This shaft carries the middle stage of a knee's gear train. Positions are along it, in mm from the thigh's mid-plane, positive outward.

- It runs in two fixed bushes of 4 bore, at -15 to -12 and 12.5 to 15.5. It enters the inner one from outside, before the outer one is fitted.
- It drives a wheel of 81 teeth, module 0.5, profile shift -0.4, at 5 to 12. The centres are 23 apart.
- A plastic wheel drives it, at -24 to -15.2. This slides on last from the inner end. Its bore is 4, and the face toward the bush has a slot 2 wide, 12 long and 2.5 deep.
- A cover plate stands at -26.5.
- Peak torque 0.36 N m, at up to 740 rpm, greased.
- Four a year.

The centre distance sets the teeth: 2 × 23 / 0.5 - 81 = 11. A shift of +0.4 avoids undercutting and matches the wheel. The tooth force is 0.36 / 0.00275 = 131 N, so the teeth are cut into 42CrMo4 and induction hardened. They run from 4.5 to 12. A 4.5 mm neck beside them, just under the root, lets the hob run out.

Both journals are ground to 3.96 mm. A 6 mm shoulder at -11.8 and the plastic wheel's hub hold the shaft on the inner bush, with 0.2 mm of play at each side.

The plastic wheel must slide on and still carry torque. A cross hole takes a 2 mm pin that the wheel's slot covers, so the pin can't fall out. A groove for an E-clip keeps the wheel there. The shaft ends at -25.65, 0.85 mm from the cover.

The part in CadQuery (millimetres):

```python
"""Pinion shaft. Its shoulder and the acetal gear's hub hold it on the inner bush."""

import math
import cadquery as cq


def polar(radius, angle):
    return radius * math.cos(math.radians(angle)), radius * math.sin(math.radians(angle))


SHEET = 1.5
PLATE = 2.0
RUN = 0.04
LEAD_IN = 0.3
FLOAT = 0.2
PIVOT = 4
FLANGE_T = 1
THIGH_X = 13
THIGH_OUT = THIGH_X + SHEET
GEAR_MODULE, GEAR_SHIFT, TOPPED = 0.5, 0.4, 0.1
SHAFT_TEETH = 11
BACKLASH = 0.05
DOWEL_PLAY = 0.01
WHEEL_HUB_L = 3.8
WHEEL_FACE = 5
WHEEL_X = THIGH_X + PLATE + FLOAT
WHEEL_SLOT_DEPTH = 2.5
CROSS_PIN = 2
E_CLIP_BORE = 3.2
E_CLIP_GROOVE = 0.65
E_CLIP_LAND = 1
LAY_BODY_D, LAY_NECK_D, LAY_NECK_FROM, LAY_TEETH_FROM, LAY_TEETH_TO = 6, 4.5, -5, 4.5, 12  # the hob runs out in the neck
LAY_SHOULDER, LAY_END = FLANGE_T + FLOAT - THIGH_X, THIGH_OUT + FLANGE_T
LAY_PIN, LAY_GROOVE = CROSS_PIN / 2 - WHEEL_X - WHEEL_SLOT_DEPTH, -WHEEL_X - WHEEL_HUB_L - WHEEL_FACE - E_CLIP_GROOVE
LAY_START = LAY_GROOVE - E_CLIP_LAND


def involute(workplane, module, teeth, shift):
    """Spur teeth of 20 degrees, with one tooth on +x."""
    pressure = math.radians(20)
    pitch = module * teeth / 2
    base, root = pitch * math.cos(pressure), pitch - module * (1.25 - shift)
    tip = (module * (teeth + 2 + 2 * shift) - TOPPED) / 2
    thick = module * (math.pi / 2 + 2 * shift * math.tan(pressure)) - BACKLASH

    def flank(radius, middle, side):
        roll = math.acos(min(base / radius, 1))
        return polar(radius, middle + side * math.degrees(thick / 2 / pitch + math.tan(pressure) - pressure - math.tan(roll) + roll))

    step, half = 360 / teeth, (base + tip) / 2
    outline = workplane.moveTo(*flank(root, 0, -1))
    for middle in (k * step for k in range(teeth)):
        outline = (
            outline.lineTo(*flank(base, middle, -1))
            .threePointArc(flank(half, middle, -1), flank(tip, middle, -1))
            .threePointArc(polar(tip, middle), flank(tip, middle, 1))
            .threePointArc(flank(half, middle, 1), flank(base, middle, 1))
            .lineTo(*flank(root, middle, 1))
            .threePointArc(polar(root, middle + step / 2), flank(root, middle + step, -1))
        )
    return outline.close()


journal = (PIVOT - RUN) / 2

# Half a section through (radius, z), to revolve about z.
shaft = (
    cq.Workplane("XZ")
    .polyline([
        (0, LAY_START),
        (journal - LEAD_IN, LAY_START),
        (journal, LAY_START + LEAD_IN),
        (journal, LAY_GROOVE),
        (E_CLIP_BORE / 2, LAY_GROOVE),
        (E_CLIP_BORE / 2, LAY_GROOVE + E_CLIP_GROOVE),
        (journal, LAY_GROOVE + E_CLIP_GROOVE),
        (journal, LAY_SHOULDER),
        (LAY_BODY_D / 2, LAY_SHOULDER),
        (LAY_BODY_D / 2, LAY_NECK_FROM),
        (LAY_NECK_D / 2, LAY_NECK_FROM),
        (LAY_NECK_D / 2, LAY_TEETH_TO),
        (journal, LAY_TEETH_TO),
        (journal, LAY_END - LEAD_IN),
        (journal - LEAD_IN, LAY_END),
        (0, LAY_END),
    ])
    .close()
    .revolve(360, (0, 0), (0, 1))
)

pinion = involute(
    cq.Workplane("XY", origin=(0, 0, LAY_TEETH_FROM)), GEAR_MODULE, SHAFT_TEETH, GEAR_SHIFT
).extrude(LAY_TEETH_TO - LAY_TEETH_FROM)

cross_hole = (
    cq.Workplane("YZ", origin=(0, 0, LAY_PIN))
    .circle((CROSS_PIN + DOWEL_PLAY) / 2)
    .extrude(PIVOT / 2, both=True)
)

result = shaft.union(pinion).cut(cross_hole)
```
